Spatter ruins the protective glass of a 3 kW laser head, so an operator must pull it out and change it by hand. This piece carries the glass in a slot 44 mm wide, 13 mm high and 44 mm deep, with 6.3 mm corner radii. Measured from the block's front face and the slot's mid-height, the beam passes vertically 27 mm inside, about 10 mm across. The glass is 27.9 mm across and 4.1 mm thick. On it lie an O-ring, 24 x 2 mm, to be squeezed to 1.65 mm, and a slide ring, 27.9 mm across and 2.5 mm thick, which alone may rub on the slot's roof. M3 threads for thumb screws, 16 mm long under the head, sit at x = ±19, 12 mm up, and are 8 mm deep. The block ends 16 mm below mid-height. 400 a year.

The pocket's depth sets the seal. Glass, squeezed O-ring and slide ring add up to 4.1 + 1.65 + 2.5 = 8.25 mm below the slot's roof. The tongue is 12.8 mm high, and the O-ring presses it down onto the slot's floor, 0.2 mm clear of that roof. A pocket 8.15 mm deep, for a tongue that floats midway in the slot, would leave the O-ring 1.75 mm thick: squeezed by 0.25 mm instead of 0.35 mm. So the pocket is 8.25 - 0.2 = 8.05 mm deep. It is 28 mm wide. A 24 mm hole below leaves a 2 mm ledge for the glass and passes the beam freely.

I mill the drawer from one bar of 6061-T6. The tongue is 32 mm wide, which leaves 2 mm of wall beside the pocket and lets its square upper corners pass the slot's rounded ends. Its lower edges, which would touch those curves at the floor, are rounded to 0.5 mm. At 43 mm long the tongue stops 1 mm short of the slot's end.

The front is 48 x 26 mm and covers the slot's mouth. It extends upward to take the two thumb screws and is 10 mm thick, which leaves them 6 mm of thread.

The model, in CadQuery:

```python
"""Glass drawer. z runs forward from the block's face, y is up; the slot's mid-height is at y = DRAWER_Z."""

import cadquery as cq

CLEAR = {3: 3.4, 4: 4.5, 5: 5.5, 6: 6.6, 8: 9, 10: 11, 16: 18, 20: 22}
BLOCK_D = 54
BEAM_D = 26
GLASS_D = 27.9
GLASS_T = 4.1
DRAWER_Z, DRAWER_H, DRAWER_DEPTH, DRAWER_SCREWS = -252, 13, 44, [(-19, -240), (19, -240)]
GLASS_GAP = 1.65
SLIDE_T = 2.5
SLOT_ROOF = DRAWER_Z + DRAWER_H / 2
GLASS_Z = SLOT_ROOF - SLIDE_T - GLASS_GAP - GLASS_T

drawer = (
    cq.Workplane("XY", origin=(0, DRAWER_Z - 9, 0))
    .box(48, 26, 10, centered=(True, False, False))
    .edges("|Z")
    .fillet(4)
)

# the O-ring presses the tongue onto the slot's floor; its lower edges are rounded to clear the slot's corners
tongue = (
    cq.Workplane("XY", origin=(0, DRAWER_Z - DRAWER_H / 2, 1 - DRAWER_DEPTH))
    .box(32, DRAWER_H - 0.2, DRAWER_DEPTH - 1, centered=(True, False, False))
    .edges("|Z")
    .edges("<Y")
    .fillet(0.5)
)

beam = cq.Workplane("XZ", origin=(0, GLASS_Z, -BLOCK_D / 2))
glass_seat = beam.circle((GLASS_D + 0.1) / 2).extrude(-DRAWER_H)
beam_bore = beam.circle((BEAM_D - 2) / 2).extrude(DRAWER_H)
screws = cq.Workplane("XY").pushPoints(DRAWER_SCREWS).circle(CLEAR[3] / 2).extrude(10)

result = drawer.union(tongue).cut(glass_seat).cut(beam_bore).cut(screws)
```
